This part is the underside of a drone's nose. It carries the downward camera and closes against hull and upper shell.

Datum: the centre of the camera bracket's underside; x forward, z up, in mm.

- Lens block 42 x 42, lens face at z -32, moving up to 1 mm.
- Four dampers stand at x ±15.5, y ±26.5, z -4.25, on 2.2 mm screws. Camera 160 g, 3 g load.
- Trim plates rest at z -7, with 2.2 mm screws at x +29.5, y ±14.
- Upper shell: joint at z +3.4 above the datum, falling 7.5° forward. Screws from below meet its bosses at (32.5, 0, 7) and (5, ±30, 14).
- Hull: 105 wide, seam through x -40.5, z +9, running aft 20° from vertical as it descends. A foam spigot stands 1.8 inside the skin.
- Hull floor plate: underside z -18, screws at x -65.5, y ±23.
- A radio behind needs ram air.
- Outdoors, 0 to 40 °C; 2,000 a year.

The camera pulls with only about 5 N at 3 g, so stiffness and a true outer shape decide. PC-ABS, injection moulded with a 1.5 mm wall, gives both and stands knocks.

The camera looks out through a 44 mm square window in a flat, which leaves 1 mm round the lens block for its movement. Four posts, 6.5 mm across at the top, carry the dampers, and two slimmer ones carry the trim plates. All have 1.8 mm pilot holes.

The three closing screws sit in deep wells inside 7 mm tubes, so the upper side stays unbroken. Two 2 mm tabs reach aft under the hull's floor plate and are screwed to it from below. In the mould a slide forms their underside.

Behind the flat the skin steps down in a chin that faces the airstream. A 9 mm hole there feeds the radio. A 3 mm vent opens on one side. Both are drilled after moulding, because they lie across the mould's draw.

The model, in build123d:

```python
"""Nose lower, drawn in the aircraft's frame: x forward, z up. The brief's datum lies at (448.5, 0, -24) here."""

import math
from functools import cache
from itertools import accumulate
from build123d import *

DRAFT = 0.7
INSIDE_R, ROOT_R = 0.8, 0.4  # inside the mouldings: between two walls, and at the roots of ribs and posts
PLAY = 0.15
PILOT_D = 1.8
CLEAR_D = 2.5
BOSS_D = 4.6
WELL_D = 4.7
TUBE_D = 7
HULL = [
    (58.5, 100, 18, 1.6, -1.6, 2, 14, 0, 1), (63, 100, 28, 3.5, -3.5, 2, 18, 2, 1), (72, 100, 42, 7, -6, 2, 25, 8, 1),
    (86, 100, 60, 14, -8.5, 1.8, 30, 16, 1), (100, 100, 71, 21, -10.8, 1.7, 31, 27, 1), (130, 100, 76, 30, -16, 1.7, 33, 33, 1),
    (174, 100, 78, 33, -25, 1.7, 34, 42, 1), (200, 100, 79, 33, -32, 1.8, 34, 31.5, 1), (235, 100, 79, 32, -42, 2, 30, 25, 1),
    (280, 100, 78, 28.5, -48, 2.1, 20, 25, 1), (284, 91, 77.6, 28.2, -48.4, 2.1, 20, 25, 1), (286, 87, 77.4, 28, -48.6, 2.1, 20, 25, 1),
    (290, 81.5, 77, 27.7, -49, 2.1, 20, 25, 0.9), (298, 76, 76, 27.2, -49.7, 2.1, 20, 25, 0.5), (315, 73, 73, 26.2, -51, 2.15, 18, 30, 0),
    (338, 68.5, 68.5, 25, -53, 2.2, 16, 35, 0), (368, 62.5, 62.5, 23, -54, 2.2, 15, 47, 0), (388, 57.5, 57.5, 21, -53, 2.2, 15, 62, 0),
    (407, 52.5, 52.5, 19, -52, 2.2, 15, 63, 0), (435, 45.5, 45.5, 15, -49, 2.3, 12, 45, 0), (462, 38.5, 38.5, 6, -46, 2.4, 8, 30, 0),
    (477, 33, 33, -3, -44, 2.4, 6, 25, 0), (487, 26, 26, -11, -40, 2.3, 5, 20, 0), (494, 17.5, 17.5, -17, -36, 2.2, 4, 15, 0),
    (498, 8.5, 8.5, -22.5, -31.5, 2, 2, 10, 0), (499, 4, 4, -25, -29.5, 2, 1, 10, 0)]
ROOT_Y, FAIRING_X, FAIRING_REACH = 88, 280, 100
DROOP_X, DROOP = 292, 7.5  # ahead of the wing the widest line falls toward the nose; the shells part on it
KEEL_FLANK, KEEL_BLEND, ROOT_BLEND = 1.2, 1.5, 0.009
SEAM_X = 408
SEAM_Z = -15
SEAM_RAKE = 20
NOSE_SCREW = (383, 23)
LEAD_X = 303
SWEEP = 11.1
TRAIL_X = 98
TRAIL_SWEEP = 0.8
THICK = 0.13  # a symmetric section
TRAIL_EDGE = 2  # blunt enough for the foam to fill
NOSE_WALL, CHIN_X, FLAT_Z, RAMP_X, RAMP_Z = 1.5, 409, -40, 440, -47
NOSE_HOLES = (((CHIN_X + 1, 0, -54.5), (-1, 0, 0), 9, 7), ((447, -44, -28), (0, 1, 0), 3, 7))  # cooling inlet and a vent: start, way, diameter, depth
NOSE_BOSSES = ((481, 0, -17), (453.5, 30, -10), (453.5, -30, -10))  # x, y, the height at which the two shells' bosses meet
CAMERA_X = 448.5
CAMERA_W = 42
CAMERA_R = 4
CAMERA_Z = -56
CAMERA_H = 32
MOUNT_DX = 15.5
MOUNT_Y = 26.5
GROMMET_NECK = 6
GROMMET_BULB = 4.25
DAMPER_PILOT = 6.3
CAMERA_TOP = CAMERA_Z + CAMERA_H
TRIM_Z = -31
TRIM_SCREW = (478, 14)
TRIM_PILOT = 7.6
FRAME_Z = -42
FRAME_T = 2
BULKHEAD_X = 392
CUT = Mode.SUBTRACT
FOOTED = (Align.CENTER, Align.CENTER, Align.MIN)


def tan(degrees):
    return math.tan(math.radians(degrees))


def level(z):
    """A sketch plane at a height, drawn in x and y."""
    return Plane.XY.offset(z)


def side_plane(y):
    """A sketch plane across the span, drawn in x and z; a negative amount extrudes to port."""
    return Plane.XZ.offset(-y)


def area(x0, x1, y0, y1, radius=0.0, mode=Mode.ADD):
    """A rectangle between its edges, in the open sketch."""
    with Locations(((x0 + x1) / 2, (y0 + y1) / 2)):
        if radius:
            RectangleRounded(abs(x1 - x0), abs(y1 - y0), radius, mode=mode)
        else:
            Rectangle(abs(x1 - x0), abs(y1 - y0), mode=mode)


def both_sides(x, y):
    return [(x, y), (x, -y)]


def faired(rows, count):
    """Rows at even steps, on smooth curves along the given ones that never overshoot them."""
    steps = [math.hypot(b[0] - a[0], max(abs(v - u) for u, v in zip(a[1:4], b[1:4]))) for a, b in zip(rows, rows[1:])]
    rates = [[(v - u) / h for u, v in zip(a, b)] for a, b, h in zip(rows, rows[1:], steps)]
    slopes = [rates[0], *([2 * p * q / (p + q) if p * q > 0 else 0 for p, q in zip(a, b)] for a, b in zip(rates, rates[1:])), rates[-1]]
    starts, out = [0, *accumulate(steps)], []
    for i in range(count):
        s = starts[-1] * i / (count - 1)
        k = max(j for j in range(len(steps)) if starts[j] <= s)
        t, h = (s - starts[k]) / steps[k], steps[k]
        out.append([(1 + 2 * t) * (1 - t) ** 2 * a + t * (1 - t) ** 2 * h * p + t * t * (3 - 2 * t) * b + t * t * (t - 1) * h * q
                    for a, b, p, q in zip(rows[k], rows[k + 1], slopes[k], slopes[k + 1])])
    for _ in range(3):
        out[1:-1] = [[(u + 2 * v + w) / 4 for u, v, w in zip(*three)] for three in zip(out, out[1:], out[2:])]
    return out


def inset(rows, wall, columns):
    """The rows of the room inside a wall; columns says which sizes grow (+1) and which shrink (-1)."""
    out = [list(row) for row in rows]
    for k, row in enumerate(out):
        a, b = rows[max(k - 2, 0)], rows[min(k + 2, len(rows) - 1)]
        for i, way in columns.items():
            row[i] += way * wall * min(math.hypot(1, (b[i] - a[i]) / (b[0] - a[0])), 2.5)
    return out


def loop(points, side=1):
    """A smooth closed outline through the points of an oval. It starts away from the side that is kept, so that this side is one face."""
    start = len(points) // (2 if side > 0 else 10)
    return Wire([Edge.make_spline([Vector(p) for p in points[start:] + points[:start]], periodic=True, parameters=list(range(len(points) + 1)))])


def oval(fullness, count=28):
    """Points round a unit superellipse, from its +v side."""
    turns = [2 * math.pi * k / count for k in range(count)]
    radii = [(abs(math.sin(t)) ** fullness + abs(math.cos(t)) ** fullness) ** (1 / fullness) for t in turns]
    return [(math.sin(t) / r, math.cos(t) / r) for t, r in zip(turns, radii)]


def soft_max(a, b, blend):
    return max(a, b) + max(3 * blend - abs(a - b), 0) ** 3 / (54 * blend ** 2)


def half_thickness(along, thickness, edge=TRAIL_EDGE):
    """A four-digit NACA section with a blunt trailing edge; along runs from 0 at the leading edge to 1."""
    shape = 5 * (0.2969 * math.sqrt(along) - 0.126 * along - 0.3516 * along ** 2 + 0.2843 * along ** 3 - 0.1036 * along ** 4)
    return shape * (thickness - 0.3 * edge) + along * edge / 2


def wing_row(y):
    lead, trail = LEAD_X - y * tan(SWEEP), TRAIL_X - y * tan(TRAIL_SWEEP)
    return lead, trail, THICK * (lead - trail)


def wing_top(x, y):
    lead, trail, thickness = wing_row(y)
    return half_thickness((lead - x) / (lead - trail), thickness)


def hull_section(x, reach, half, back, belly, fullness, keel_half, keel_depth, share):
    """A superellipse that runs out into the wing's root on each side, with a flat keel under it."""
    fade = lambda y, width: math.sqrt(max(1 - (y / width) ** 12, 0))
    mid = -soft_max(x - DROOP_X, 0, 2) * tan(DROOP)
    root = share * wing_top(min(max(x, TRAIL_X), FAIRING_X), ROOT_Y) / fade(ROOT_Y, FAIRING_REACH)
    points = []
    for u, v in oval(max(fullness, 2), 80):
        y, high = u * reach, back - mid if v > 0 else mid - belly
        skirt = root * fade(y, reach)
        body = soft_max(1 - abs(y / min(half, reach)) ** fullness, 0, ROOT_BLEND * skirt + 1e-9)
        rise = (skirt ** fullness + max(high ** fullness - skirt ** fullness, 0) * body) ** (1 / fullness)
        keel = mid + keel_depth - KEEL_FLANK * soft_max(abs(y) - keel_half, 0, KEEL_BLEND)
        points.append((x, y, mid + rise if v > 0 else mid - soft_max(rise, keel, min(KEEL_BLEND, high / 12))))
    return points


@cache
def hull(side, start, end, wall=0.0):
    """The hull's outer body between two stations, or the room inside a wall, for the pieces above (1) or below (-1) the parting."""
    rows = inset(faired(HULL, 130), wall, {1: -1, 2: -1, 3: -1, 4: 1, 7: -1})
    return Solid.make_loft([loop(hull_section(*row), side) for row in rows if start <= row[0] <= end])


SEAM = Plane((SEAM_X, 0, SEAM_Z), (0, 1, 0), (1, 0, -tan(SEAM_RAKE)))


def below_parting():
    """All that lies under the joint between belly and back."""
    with BuildPart() as room:
        with BuildSketch(side_plane(150)):
            Polygon((0, 0), (0, -120), (560, -120), (560, (DROOP_X - 560) * tan(DROOP)), (DROOP_X, 0), align=None)
        extrude(amount=300)
    return room.part


def below_flat(wall=0.0):
    """What the camera's flat and the step of the chin take from the nose."""
    with BuildPart() as room:
        with BuildSketch(side_plane(70)):
            with BuildLine():
                step = (CHIN_X - wall, RAMP_Z + wall)
                Polyline(step, (CHIN_X - wall - 3, -80), (520, -80), (520, FLAT_Z + wall), (RAMP_X, FLAT_Z + wall))
                TangentArc((RAMP_X, FLAT_Z + wall), step, tangent=(-1, 0))
            make_face()
        extrude(amount=140)
    return room.part


@cache
def nose_body(side, wall=0.0):
    return hull(side, 375, 500 - 2 * wall, wall).cut(below_flat(wall))


def mount_places():
    return [place for way in (1, -1) for place in both_sides(CAMERA_X + way * MOUNT_DX, MOUNT_Y)]


def nose_openings():
    """The camera's window and the three screw wells, moulded from the outside."""
    with BuildPart() as room:
        with BuildSketch(level(-60)):
            with Locations((CAMERA_X, 0)):
                RectangleRounded(CAMERA_W + 2, CAMERA_W + 2, CAMERA_R + 1)
        extrude(amount=60 + FLAT_Z + NOSE_WALL + 1)
        for x, y, z in NOSE_BOSSES:
            with BuildSketch(level(z - NOSE_WALL)):
                with Locations((x, y)):
                    Circle(WELL_D / 2 - 0.1)
            extrude(amount=-40, taper=-0.5)
            with Locations((x, y, z - NOSE_WALL)):
                Cylinder(CLEAR_D / 2, NOSE_WALL + 0.5, align=FOOTED)
    return room.part


def nose_posts():
    """The screw wells' tubes, the posts for the camera's dampers and the trim weights, and the roots of the two tabs"""
    with BuildPart() as posts:
        for x, y, z in NOSE_BOSSES:
            with BuildSketch(level(z)):
                with Locations((x, y)):
                    Circle(TUBE_D / 2)
            extrude(amount=-40, taper=-0.5)
        with BuildSketch(level(CAMERA_TOP - GROMMET_BULB)):
            with Locations(*mount_places()):
                Circle(GROMMET_NECK / 2 + 0.25)
        extrude(amount=-25, taper=-DRAFT)
        with BuildSketch(level(TRIM_Z)):
            with Locations(*both_sides(*TRIM_SCREW)):
                Circle(BOSS_D / 2 + PLAY)
        extrude(amount=-15, taper=-DRAFT)
        with BuildSketch(level(FRAME_Z)):
            for x, y in both_sides(*NOSE_SCREW):
                area(BULKHEAD_X - 4, BULKHEAD_X + 8.5, y - 4.2, y + 4.2)
        extrude(amount=-25, taper=-DRAFT)
    return posts.part


@cache
def nose_lower_moulding():
    with BuildPart() as above:
        with Locations((450, 0, 0)):
            Box(180, 160, 150)
        add(below_parting(), mode=CUT)
    with BuildPart() as room:
        add(nose_body(-1, NOSE_WALL))
        chin = room.edges().filter_by_position(Axis.Z, -70, FLAT_Z + 2 * NOSE_WALL).filter_by_position(Axis.X, CHIN_X - 5, HULL[-1][0])
        fillet(chin - chin.filter_by_position(Axis.X, RAMP_X - 1, RAMP_X + 1), INSIDE_R)
        add(above.part)
        add(nose_posts(), mode=CUT)
        fillet(room.edges(Select.NEW), ROOT_R)
    with BuildPart() as shell:
        add(nose_body(-1))
        split(bisect_by=SEAM, keep=Keep.TOP)
        add(room.part, mode=CUT)
        with BuildSketch(level(FRAME_Z)):
            for x, y in both_sides(*NOSE_SCREW):
                area(x - 4, BULKHEAD_X + 8.2, y - 4, y + 4, 1)
            with Locations(*both_sides(*NOSE_SCREW)):
                Circle(CLEAR_D / 2, mode=CUT)
        extrude(amount=-FRAME_T)
        with BuildSketch(level(CAMERA_TOP - GROMMET_BULB)):
            with Locations(*mount_places()):
                Circle(PILOT_D / 2)
        extrude(amount=-DAMPER_PILOT, taper=0.55, mode=CUT)
        with BuildSketch(level(TRIM_Z)):
            with Locations(*both_sides(*TRIM_SCREW)):
                Circle(PILOT_D / 2)
        extrude(amount=-TRIM_PILOT, taper=0.55, mode=CUT)
        add(nose_openings(), mode=CUT)
    return shell.part


with BuildPart() as shell:
    add(nose_lower_moulding())
    for start, way, d, depth in NOSE_HOLES:
        with BuildSketch(Plane(start, z_dir=way)):
            Circle(d / 2)
        extrude(amount=depth, mode=CUT)

result = shell.part
```
